We need the wrap-round front of a robot's control cabinet, 120 a year. One fitter must be able to take it off alone, high up beside a press.

The cabinet is 450 mm wide outside and 585 mm high inside, with 2 mm floor and roof. x = 0 is the front edge of its side walls, positive to the rear; z = 0 is the floor's upper face.
- **Each side wall** has M5 nuts at x = 12, z = 40, 289 and 565. At x = 12, z = 525 a 5 mm stud can hang in a slot, whose mouth to the front lies 12 mm higher.
- **A top sheet** is welded in at z = 585.
- **A sloping sheet** closes the bottom, from x = −82, z = 145 down to x = −2, z = −2. It is welded on too.

Oil mist is about; there is no load but handling.

One sheet can make both sides and the front, so no seam runs down the visible corners. I take 2 mm DC01, cut it by laser and bend it four times by 45°. This leaves a bevel of 30 mm at each front corner. With its top and bottom sheets welded in, it is powder coated.

The sides lap 23 mm over the cabinet's walls, which puts the screw holes near the middle of the lap. Three 5.5 mm holes a side match the nuts.

The wrap is 451 mm wide inside, which gives it 0.5 mm of room a side. At 450 mm, just the cabinet's width, it would not go on: some 0.08 mm of powder on each inner face would make it 0.16 mm too tight. As it is, 0.84 mm is left for what the bends are out. I ask the designer of the top and sloping sheets to make both 1 mm wider to match.

For the lone fitter, a flush stud is pressed into each side at z = 525. With the screws out, the cover still hangs in the slots until it is lifted 12 mm and drawn forward. The wrap weighs about 4.7 kg.

The lower edge follows the sloping sheet. It is cut in the flat, square to the sheet on each face, so the laser can make it before bending.

CAD program (OpenSCAD, mm):

```openscad
// Cabinet cover. The front edge of the cabinet's side walls is at x = -158 here; z = 0 is the floor's upper face.

$fn = 96;
eps = 0.01;

CLEAR_5 = 5.5;
CABINET_T = 2;
CABINET_W = 450;
CABINET_H = 585;
COVER_X = [-240, -135];
COVER_BEVEL = 30;
COVER_KNEE = 145;
COVER_CHIN_X = -160;
COVER_SCREWS = [[-146, 40], [-146, 289], [-146, 565]];
CHIN_ANGLE = atan((COVER_CHIN_X - COVER_X[0]) / (COVER_KNEE + CABINET_T));
COVER_ROOM = 0.5;  // on each side, so that the powder-coated cover slides over the cabinet's walls
HOOK_AT = [-146, 525];

COVER_HALF = CABINET_W / 2 + COVER_ROOM + CABINET_T;  // the cover's pieces are centred on y = 0

function chin_z(x) = COVER_KNEE - (x - COVER_X[0]) / tan(CHIN_ANGLE);

t = CABINET_T;
front = COVER_X[0];
back = COVER_X[1];
half = COVER_HALF;
bevel = COVER_BEVEL;
run = bevel * sqrt(2);            // a bevel's width
land = 2 * t * tan(22.5) + 0.5;   // what a bend takes of it
heel = chin_z(front + bevel);

// The cover's outer outline with sharp corners, running on past its open back
module outline() {
    end = back + 4 * t;
    polygon([
        [end, half], [front + bevel, half], [front, half - bevel],
        [front, bevel - half], [front + bevel, -half], [end, -half]
    ]);
}

// Sheet whose outer face follows the outline, with bends of inner radius r
module bent_section(t, r) {
    intersection() {
        difference() {
            offset(r = r + t) offset(delta = -r - t) outline();
            offset(r = r) offset(delta = -r - t) outline();
        }
        translate([front, -half]) square([back - front, 2 * half]);
    }
}

// Holes through both side walls
module bore(points, d) {
    for (p = points)
        translate([p[0], 0, p[1]])
            rotate([90, 0, 0])
                cylinder(d = d, h = 2 * (half + eps), center = true);
}

difference() {
    translate([0, 0, -t])
        linear_extrude(CABINET_H + 2 * t)
            bent_section(t, t);

    // the lower edge follows the chin, square to the sheet on each face
    translate([front - eps, bevel - half, -t - eps])
        cube([2 * t + eps, 2 * (half - bevel), COVER_KNEE + t + eps]);
    rotate([90, 0, 0])
        linear_extrude(2 * (half + eps), center = true)
            polygon([
                [front - eps, heel], [front + bevel + land, heel],
                [COVER_CHIN_X, -t], [COVER_CHIN_X, -t - eps], [front - eps, -t - eps]
            ]);
    for (side = [-1, 1])
        translate([front, side * (half - bevel), 0])
            rotate([90, 0, side * 45])
                linear_extrude(4 * t, center = true)
                    polygon([
                        [-land, COVER_KNEE], [land, COVER_KNEE], [run - land, heel],
                        [run - land, heel - eps], [-land, heel - eps]
                    ]);

    bore(COVER_SCREWS, CLEAR_5);
    bore([HOOK_AT], 5);  // flush stud
}
```
